Background: in a crossed roller bearing each roller's axis stands at 90° to the next, and neighbours must not rub on each other. One separator lies in each gap, 36 to a bearing, so 108,000 are needed a year.

Requirements:
- Rollers are 5 mm across and 4.9 mm long. The axes of neighbours are 6.078 mm apart.
- The track is a channel 5 mm square, standing on its corner and running round a 70 mm circle.
- Rollers and separators enter one by one through an 8 mm hole. The full train needs 0.3 to 1 mm of free play, so that the last roller goes in.
- No separator may leave its place, even if all that play gathers at one gap.
- It runs in lithium grease at up to 80 °C and turns slowly, below 70 r/min.

At 108,000 a year a mould pays, and PA6 slides well on steel in grease. The part is a small disc, 4.2 mm across and 2 mm long, which fits the 5 mm channel with room to spare. Each end has a round seat for one roller, and the two seats cross at 90° like the rollers. Both open outward, so the mould parts through the web without slides.

The web between the seats is 1.06 mm thick. Each gap then has 6.078 − 5 − 1.06 = 0.018 mm to spare, or 0.64 mm over the train. That lets the last roller in, and allows the web to swell by 1.7%.

The seats have a radius of 2.55 mm for a 2.5 mm roller and are 0.47 mm deep. A spacer would need 0.94 mm at one gap to leave both, more than all the play together.

The part in build123d (millimetres):

```python
"""Roller spacer. Lies between two crossed rollers, with a seat for each."""

from build123d import *

SPACER_D = 4.2
SPACER_L = 2
SPACER_WEB = 1.06
SPACER_SEAT_R = 2.55

seat_z = SPACER_WEB / 2 + SPACER_SEAT_R
with BuildPart() as spacer:
    Cylinder(SPACER_D / 2, SPACER_L)
    with Locations((0, 0, seat_z)):
        Cylinder(SPACER_SEAT_R, 2 * SPACER_D, rotation=(0, 90, 0), mode=Mode.SUBTRACT)
    with Locations((0, 0, -seat_z)):
        Cylinder(SPACER_SEAT_R, 2 * SPACER_D, rotation=(90, 0, 0), mode=Mode.SUBTRACT)

result = spacer.part
```
